In a heavy industrial arm, this gear turns a motor's drive through 90° into the hollow input of a reducer, at 1:1, up to 3,250 rpm and 160 Nm peak; 300 are needed a year. Measured from the point where the two shaft axes cross, its mate is a left-hand spiral bevel of module 5 with 20 teeth, 18 mm face and 35° spiral, and the reducer's input begins at 58 mm with a 32 mm bore, 51 mm deep, a way for an 8 × 7 mm key and an M8 thread in its floor. No press force may pass through the reducer's bearings, the gears run in oil, and in one of the two places a smaller bevel gear on the mate's axis turns about the same crossing point and, 33 mm beside this gear's axis, reaches 39 mm toward it.

The mate fixes the teeth: module 5, 20 of them, right-hand. The tooth force is 160 Nm / 43.6 mm = 3.7 kN at mid-face. 42CrMo4 is turned, the spiral teeth are cut with a ball mill and induction hardened, and the flanks are lapped with the mate.

The shank is 44 mm long and ground to 31.99 mm, so it slides into the input by hand. A 32 mm key carries the torque: 10 kN at the shank's surface, about 105 MPa on the side of its 4 mm deep seat.

One way round, the spiral pulls the wheel into mesh with about 0.7 kN. A 9 mm hole down the axis therefore takes an M8 screw, which draws the 48 mm shoulder against the end of the input. The front is dished to 45 mm from the crossing point, because a flat one level with the teeth's inner end, at 35 mm, would run into the small gear. The screw's 8 mm head stands in the dish.

The model, in build123d:

```python
"""Large bevel wheel."""

import math
from dataclasses import dataclass, replace
from build123d import *

STOCK = 3  # on cast faces that are machined
SNUG = 0.01  # comes off the diameter of a gear's ground shank, which is pushed in by hand (g5)
LEAD_IN = 0.8
THREAD_PITCH = {3: 0.5, 4: 0.7, 5: 0.8, 6: 1, 8: 1.25, 10: 1.5, 12: 1.75, 16: 2, 20: 2.5}
TAP_DRILL = {3: 2.5, 4: 3.3, 5: 4.2, 6: 5, 8: 6.8, 10: 8.5, 12: 10.2, 16: 14, 20: 17.5}
CLEARANCE = {3: 3.4, 4: 4.5, 5: 5.5, 6: 6.6, 8: 9, 10: 11, 12: 13.5, 16: 17.5, 20: 22}
HEAD_D = {3: 5.5, 4: 7, 5: 8.5, 6: 10, 8: 13, 10: 16, 12: 18, 16: 24, 20: 30}  # ISO 4762
KEY_W = 8
KEY_SEAT = 4
KEY_LONG = 32


@dataclass(frozen=True)
class Reducer:
    """Cycloidal reducer with its own main bearings. Its output face is z = 0, its case lies below."""
    d: float
    front: float
    back: float
    hub: float
    flange_from: float
    flange_to: float
    length: float
    circle: float
    bolts: int
    bolt: int
    out_circle: float
    out_step: float
    out_bolt: int
    plate: float
    pilot: float
    input_d: float
    input_end: float
    bore: float
    socket: float
    key: float
    dowel: int
    drawn: bool = False  # the floor of its input's socket is tapped for a draw screw
    tapped: bool = False  # its flange has threads in place of clearance holes
    flooded: bool = False  # oil passes through its carrier, and its front spigot has an O-ring too
    inner_bolts: tuple = ()  # circle, step and size of two larger screws that lie inside each group of its output's


@dataclass(frozen=True)
class Bevel:
    """Spiral mitre gear. The apex is its origin, its body lies toward +z."""
    module: float
    teeth: int
    face: float
    hand: int = 1  # right; its mate's is -1


TILT_REDUCER = Reducer(290, 244, 244, 214, 50, 75, 95, 268, 16, 10, 184, 15, 10, 22, 90, 50, 101, 32, 51, 8, 10, drawn=True, inner_bolts=(146, 22, 12))
LARGE_BEVEL = Bevel(5, 20, 18)
SPIRAL_ANGLE, BEVEL_BACKLASH = 35, 0.08  # the last comes off each tooth
BEVEL_ADDENDUM, BEVEL_FLANK_DEPTH, BEVEL_DEDENDUM = 0.85, 0.72, 1.1  # times the module


def on(way, x=0, y=0, z=0):
    """A face through a point that looks along an axis; on upright faces its own y is up."""
    out = Vector(*(float(way[0] + "1") * (a == way[1]) for a in "XYZ"))
    return Plane((x, y, z), x_dir=(1, 0, 0) if way[1] == "Z" else Vector(0, 0, 1).cross(out), z_dir=out)


def oblong(u0, u1, v0, v1, r=0):
    return [(u0, v0, r), (u1, v0, r), (u1, v1, r), (u0, v1, r)]


def outline(corners, face=Plane.XY):
    """A flat face from corners (u, v, radius). Two arcs that have no room on their side run into each other."""
    points, turns, edges = [Vector(*c[:2]) for c in corners], [], []
    sides = [b - a for a, b in zip(points, points[1:] + points[:1])]
    halves = [math.radians(side.get_angle(-before)) / 2 for before, side in zip(sides[-1:] + sides, sides)]
    legs = [c[2] / math.tan(half) if len(c) > 2 else 0 for c, half in zip(corners, halves)]
    room = [side.length / max(a + b, side.length) for side, a, b in zip(sides, legs, legs[1:] + legs[:1])]
    for k, (p, half) in enumerate(zip(points, halves)):
        a, b, leg = -sides[k - 1].normalized(), sides[k].normalized(), legs[k] * min(room[k - 1], room[k])
        turns.append((p + a * leg, p + (a + b).normalized() * leg * (1 - math.sin(half)) / math.cos(half), p + b * leg) if leg else (p,))
    for before, turn in zip(turns[-1:] + turns, turns):
        if (before[-1] - turn[0]).length > 1e-6:
            edges.append(Edge.make_line(before[-1], turn[0]))
        if len(turn) > 1:
            edges.append(Edge.make_three_point_arc(*turn))
    return face * Face(Wire(edges))


def slab(face, corners, start, end, edge=0):
    """An outline extruded between two heights over a face, with rounded rims."""
    with BuildPart() as part:
        extrude(outline(corners, face.offset(start)), end - start, dir=face.z_dir)
        if edge:
            fillet([e for f in part.faces().filter_by(face) for e in f.edges()], edge)
    return part.part


def turned(corners, face=Plane.XY):
    """A solid of revolution about a face's normal, from corners (diameter, height, radius)."""
    return face * Solid.revolve(outline([(c[0] / 2, *c[1:]) for c in corners], Plane.XZ), 360, Axis.Z)


def steps(start, *rounds):
    """Corners of a stepped shaft or bore: each round is (diameter, where it ends)."""
    ends = [start, *(z for _, z in rounds)]
    return [(d, z) for (d, _), a, b in zip(rounds, ends, ends[1:]) for z in (a, b)]


def profile(outside, inside=(), edge=LEAD_IN, sharp_at=()):
    """The closed section of a turned piece, both sides given from low z to high. Square outer corners are chamfered."""
    inside = list(inside) or [(0, outside[0][1]), (0, outside[-1][1])]
    points, out = [Vector(d / 2, z) for d, z in [*outside, *reversed(inside)]], []
    for k, p in enumerate(points):
        a, b = points[k - 1] - p, points[(k + 1) % len(points)] - p
        square = p.X > 0 and p.Y not in sharp_at and abs(a.dot(b)) < 1e-6 and a.cross(b).Z < 0 and min(a.length, b.length) > 2 * edge + 0.1
        out += [p + a.normalized() * edge, p + b.normalized() * edge] if square else [p]
    return [(2 * p.X, p.Y) for p in out]


class Feature:
    def within(self, place):
        """The same feature in the coordinates of a piece that stands at place."""
        return self.at(place.inverse())

    def at(self, place):
        return replace(self, face=Plane(place * self.face.location))


@dataclass(frozen=True)
class Pocket(Feature):
    """A rectangular cut with round corners under a face, which also takes what stands up to `above` over it."""
    face: Plane
    w: float
    h: float
    r: float
    depth: float = 0
    above: float = STOCK + 1

    @property
    def corners(self):
        return oblong(-self.w / 2, self.w / 2, -self.h / 2, self.h / 2, self.r)

    def cutters(self):
        return [slab(self.face, self.corners, -self.depth, self.above)]


@dataclass(frozen=True)
class Holes(Feature):
    """Drilled holes; tapped to `thread`, or reamed; `sink` is a counterbore over the face."""
    face: Plane
    spots: tuple
    d: float
    depth: float
    tap: float = 0
    thread: float = 0
    pitch: float = 0
    sink: float = 0
    sink_d: float = 0
    ream: bool = False

    def cutters(self):
        corners = [(0, -self.depth - 0.3 * self.d), (self.d, -self.depth)]
        corners += [(self.d, -self.thread), (self.tap, -self.thread), (self.tap, 0)] if self.tap else [(self.d, 0)]
        corners += [(self.sink_d, 0), (self.sink_d, self.sink)] if self.sink else []
        drill = turned([*corners, (0, self.sink)])
        return [self.face.location * Pos(*spot) * drill for spot in self.spots]


def tapped(face, spots, size, thread):
    return Holes(face, tuple(spots), TAP_DRILL[size], thread + math.ceil(2 * THREAD_PITCH[size]), size, thread, THREAD_PITCH[size])


@dataclass(frozen=True)
class Screws(Feature):
    """Socket cap screws whose heads bear on a face, and pass through `grip` before their thread begins."""
    face: Plane
    spots: tuple
    size: int
    length: float
    grip: float
    sink: float = 0

    @property
    def clear(self):
        return Holes(self.face, self.spots, CLEARANCE[self.size], self.grip + 1, sink=self.sink, sink_d=math.ceil(HEAD_D[self.size] + 1.5))

    @property
    def tapped(self):
        return self.tapped_to(math.ceil(self.length - self.grip + 1.6 * THREAD_PITCH[self.size]))

    def tapped_to(self, depth):
        return tapped(self.face.offset(-self.grip), self.spots, self.size, depth)

    def tapped_through(self, wall):
        return self.tapped_to(math.ceil(wall + 2.2 * THREAD_PITCH[self.size]))


def machine(*features):
    """Cuts features out of the part that is being built."""
    if features:
        add([cutter for feature in features for cutter in feature.cutters()], mode=Mode.SUBTRACT)


def key_seat(d, z, length):
    """A tight seat (P9) on the +x side of a shaft along z."""
    return Pocket(on("+X", d / 2, 0, z), KEY_W - 0.02, length + 0.2, KEY_W / 2, KEY_SEAT, 1)


def spiral_turn(gear, f):
    """How far a tooth has come round from its heel at f times the cone distance, in radians: a logarithmic spiral."""
    return gear.hand * math.tan(math.radians(SPIRAL_ANGLE)) * math.sqrt(2) * math.log(f)


def bevel_point(gear, rise, side):
    """A point of the gap on +x, `rise` modules over the pitch cone, on the plane that touches the back cone. The flanks (side -1 and 1) are spherical involutes."""
    cone, distance = math.pi / 4, gear.module * gear.teeth / math.sqrt(2)
    pressure = math.atan(math.tan(math.radians(20)) / math.cos(math.radians(SPIRAL_ANGLE)))
    base, here = math.asin(math.sin(cone) * math.cos(pressure)), cone + math.atan(rise * gear.module / distance)

    def involute(a):
        return math.acos(min(math.cos(a) / math.cos(base), 1)) / math.sin(base) - math.acos(min(math.tan(base) / math.tan(a), 1))

    def on_plane(turn):
        ray = Vector(math.sin(here) * math.cos(turn), math.sin(here) * math.sin(turn), math.cos(here))
        return ray * (distance * math.sqrt(2) / (ray.X + ray.Z))

    half_gap = (math.pi / 2 + BEVEL_BACKLASH / gear.module) / gear.teeth + involute(here) - involute(cone)
    spot = on_plane(side * half_gap)
    for _ in range(3):
        spot = on_plane(side * half_gap + spiral_turn(gear, spot.length / distance))
    return spot


def bevel_outline(gear):
    """Flank, round root and flank of a tooth gap at the heel."""
    low, tip = -BEVEL_FLANK_DEPTH, BEVEL_ADDENDUM + 0.15
    left, right = ([bevel_point(gear, rise, side) for rise in (low, (low + tip) / 2, tip)] for side in (1, -1))
    return [Edge.make_three_point_arc(*right[::-1]), Edge.make_three_point_arc(right[0], bevel_point(gear, -BEVEL_DEDENDUM, 0), left[0]), Edge.make_three_point_arc(*left)]


def bevel_gaps(gear):
    arcs = bevel_outline(gear)
    heel = Wire([*arcs, Edge.make_line(arcs[-1] @ 1, arcs[0] @ 0)])
    sections = [Rot(0, 0, math.degrees(spiral_turn(gear, f))) * heel.scale(f, about=(0, 0, 0)) for f in (1.08 * 0.89 ** k for k in range(7))]
    gap = Solid.make_loft(sections)
    return [Rot(0, 0, 360 * (k + 0.5) / gear.teeth) * gap for k in range(gear.teeth)]


def bevel_blank(gear):
    """Corners (diameter, z) of the toothed rim: under the toe, the toe's tip, the heel's tip, under the heel."""
    r, rise = gear.module * gear.teeth / 2, gear.module / math.sqrt(2)
    toe = 1 - gear.face / (r * math.sqrt(2))
    tip, low = (2 * (r + BEVEL_ADDENDUM * rise), r - BEVEL_ADDENDUM * rise), (2 * (r - 1.6 * rise), r + 1.6 * rise)
    return (low[0] * toe, low[1] * toe), (tip[0] * toe, tip[1] * toe), tip, low


CENTRE = ((0, 0),)
LARGE_TOE, *LARGE_RIM = bevel_blank(LARGE_BEVEL)
DISH_Z = 45
LARGE_DISH = [(LARGE_RIM[0][0] - 1, LARGE_RIM[0][1]), LARGE_TOE, (LARGE_TOE[0], DISH_Z)]  # room for the small pair inside the large
LARGE_WHEEL_SEAT = 58
LARGE_WHEEL_END = LARGE_WHEEL_SEAT + 44
LARGE_WHEEL_PROFILE = profile([*LARGE_RIM, *steps(LARGE_RIM[-1][1], (48, LARGE_WHEEL_SEAT), (TILT_REDUCER.bore - SNUG, LARGE_WHEEL_END))], [*LARGE_DISH, (0, DISH_Z), (0, LARGE_WHEEL_END)])
LARGE_WHEEL_KEY = key_seat(TILT_REDUCER.bore, 83, KEY_LONG)
LARGE_DRAW_SCREW = Screws(on("-Z", z=DISH_Z), CENTRE, 8, 80, LARGE_WHEEL_SEAT + TILT_REDUCER.socket - DISH_Z)


def keyed_bevel(section, teeth, *features):
    with BuildPart() as gear:
        add(turned(section))
        add(bevel_gaps(teeth), mode=Mode.SUBTRACT)
        machine(*features)
    return gear.part


result = keyed_bevel(LARGE_WHEEL_PROFILE, LARGE_BEVEL, LARGE_WHEEL_KEY, LARGE_DRAW_SCREW.clear)
```
